Five openings in the sides of a laboratory gas cart, each 540 mm wide and 255 mm high, need a removable cover that keeps hands away from 230 V wiring and withstands a leaning person's 100 N. Up both sides of an opening runs a steel strip 20 mm wide, its face 2.5 mm behind the frame's, with M4 threads 260 mm either side of the opening's middle, at mid-height and 110 mm above and below. At top and bottom there is nothing to lie on, though the frame's tubes leave 30 mm of depth there; the cover's face mustn't stand proud of the frame, and 200 covers are made a year.

A flat sheet held only at its sides would bow between them, so I fold its free top and bottom edges inward by 14 mm. This raises the second moment of area from 253 x 1.5³ / 12 = 71 mm⁴ to about 2,200 mm⁴.

The folds are 494 mm long and stop 3 mm short of the strips. The sheet's two ends therefore stay flat and lie fully on them.

At 538 x 253 mm the cover has a gap of 1 mm all round, enough to lift it out and too narrow for a finger. With 1.5 mm sheet on strips 2.5 mm deep, its face lies 1 mm behind the frame's.

Six 4.5 mm holes give the M4 screws a quarter of a millimetre of play a side. DC01 folds without cracking, and laser and brake need no tool of their own for 200 covers a year.

CAD program (CadQuery, mm):

```python
"""Cart panel."""

import cadquery as cq

SHEET = 1.5
CLEAR = {3: 3.4, 4: 4.5, 5: 5.5, 6: 6.6}
CUBE = 600
BAR = 30
SPAN = CUBE - 2 * BAR
BAY_H = (SPAN - BAR) / 2
PANEL_W = SPAN - 2
PANEL_H = BAY_H - 2
BATTEN_W = 20
BATTEN_HOLES = [-110, 0, 110]
BATTEN_X = (SPAN - BATTEN_W) / 2
PANEL_SCREWS = [(x, y) for x in (-BATTEN_X, BATTEN_X) for y in BATTEN_HOLES]
PANEL_RIM = 14


def panel_sheet(height, screws):
    """A flush panel: its two free edges are folded in, the others lie on battens."""
    fold_w = 2 * (BATTEN_X - 13)
    inside = (
        cq.Workplane("XY", origin=(0, 0, -PANEL_RIM))
        .box(fold_w, height - 2 * SHEET, PANEL_RIM - SHEET, centered=(True, True, False))
        .edges("|X and >Z")
        .fillet(SHEET)
    )
    folded = (
        cq.Workplane("XY", origin=(0, 0, -PANEL_RIM))
        .box(fold_w, height, PANEL_RIM, centered=(True, True, False))
        .edges("|X and >Z")
        .fillet(2 * SHEET)
        .cut(inside)
    )
    web = cq.Workplane("XY").rect(PANEL_W, height - 10).extrude(-SHEET)
    battens = (
        cq.Workplane("XY")
        .rarray(PANEL_W - BATTEN_W, 1, 2, 1)
        .rect(BATTEN_W, height)
        .extrude(-SHEET)
    )
    screw_holes = cq.Workplane("XY").pushPoints(screws).circle(CLEAR[4] / 2).extrude(-SHEET)
    return folded.union(web).union(battens).cut(screw_holes)


panel = panel_sheet(PANEL_H, PANEL_SCREWS)

result = panel
```
